A toy robot built from a bolt-together kit needs two arms that reach forward and also join behind its neck.

Datum: the shoulder bolt's axis, which runs across the robot.
- Each arm lies on the outer face of a shoulder lug, 32.6 mm from the robot's centre plane, and is held by an M3.5 screw.
- Behind the neck both arms share one M3.5 screw on the centre plane, its axis pointing fore and aft.
- On the way there, they clear a screw head that ends 10.3 mm behind the datum.
- The hand reaches at least 50 mm ahead of the datum.
- Other pieces of the range must bolt on: holes on a 12.7 mm pitch.
- A child shapes the arm with bare fingers. Taken off, it lies flat in the box again.
- One piece should serve left and right.
- Dry rooms; 100,000 a year.

The arm has to bend by hand and still spring flat, so thickness decides everything. I bow it through 90 degrees at an inside radius of 21 mm. Spring steel 0.2 mm thick then strains 0.2 / (2 × 21.1) = 0.47% between holes. Beside a 4.3 mm hole, where 8.1 of the 12.4 mm width is left, it averages 0.7%, and right at the hole's edge, where it is about 1.4 times higher, it could reach 1.0%. That is some 2,100 MPa, more than even a hard temper bears without yielding, so small spots at the holes may take a set. The strip must be of a hard temper, and full spring-back is to be tested. If it stays bowed, steel 0.15 mm thick brings the strain at the edge down to 0.8%. The bending moment is only about 80 N mm, easy for a child.

Nine holes on the pitch put four ahead of the shoulder and four behind. The hand reaches 57 mm, and the last hole lands on the centre plane after a 6 mm straight run, the bow and a straight end. The shape is the same for both sides. It is pierced and blanked flat, with round ends. The edges are brushed, because thin steel cuts fingers, and then powder coated.

The model, in build123d:

```python
"""Arm strip, bowed: z is the shoulder bolt's axis and runs inward from the arm's outer face, y runs aft, and x is upright."""

import math
from build123d import *

PITCH = 12.7
STRIP_W = 12.4
HOLE = 4.3
ARM_HOLES = 9
SPAN = 39.8  # over the lugs of a three-hole U-strip
SHOULDER_SPAN = SPAN + 2 * PITCH
ARM_SHEET = 0.2  # under the coat
ARM_FREE = 4  # holes ahead of the shoulder bolt
ARM_R = 21  # both arms are the same flat strip, drawn as the builder bows it, at 0.47% of strain between the holes
ARM_REACH = SHOULDER_SPAN / 2 + ARM_SHEET


def folded(path, thickness, radius):
    """Side view of a sheet whose middle runs along path (y, z), with square bends."""
    with BuildSketch(Plane.YZ) as side:
        with BuildLine():
            FilletPolyline(*path, radius=radius + thickness / 2)
        trace(line_width=thickness)
    return side.sketch


def arm_bow():
    """From the shoulder hole: the straight run, the length of the bow, and how far back the outer face lies."""
    bow = math.pi / 2 * (ARM_R + ARM_SHEET / 2)
    run = (ARM_HOLES - ARM_FREE - 1) * PITCH - bow - (ARM_REACH - ARM_SHEET - ARM_R)
    return run, bow, run + ARM_R + ARM_SHEET


run, bow, depth = arm_bow()
hand, tip, mid = ARM_FREE * PITCH + STRIP_W / 2, ARM_REACH + STRIP_W / 2, ARM_SHEET / 2
with BuildPart() as part:
    extrude(folded([(-hand, mid), (depth - mid, mid), (depth - mid, tip)], ARM_SHEET, ARM_R), STRIP_W / 2, both=True)
    for plane, end in ((Plane.XY, hand), (Plane.XZ, tip)):
        with BuildSketch(plane):
            SlotOverall(2 * end, STRIP_W, rotation=90)
        extrude(amount=hand + 1, both=True, mode=Mode.INTERSECT)
    for n in range(ARM_HOLES):
        along = (n - ARM_FREE) * PITCH
        swept = min(max(along - run, 0), bow)
        turn = 90 * swept / bow
        with Locations(Location((0, run, ARM_SHEET + ARM_R), (turn, 0, 0))):
            with Locations((0, along - run - swept, -ARM_R)):
                Cylinder(HOLE / 2, 3, mode=Mode.SUBTRACT)

result = part.part
```
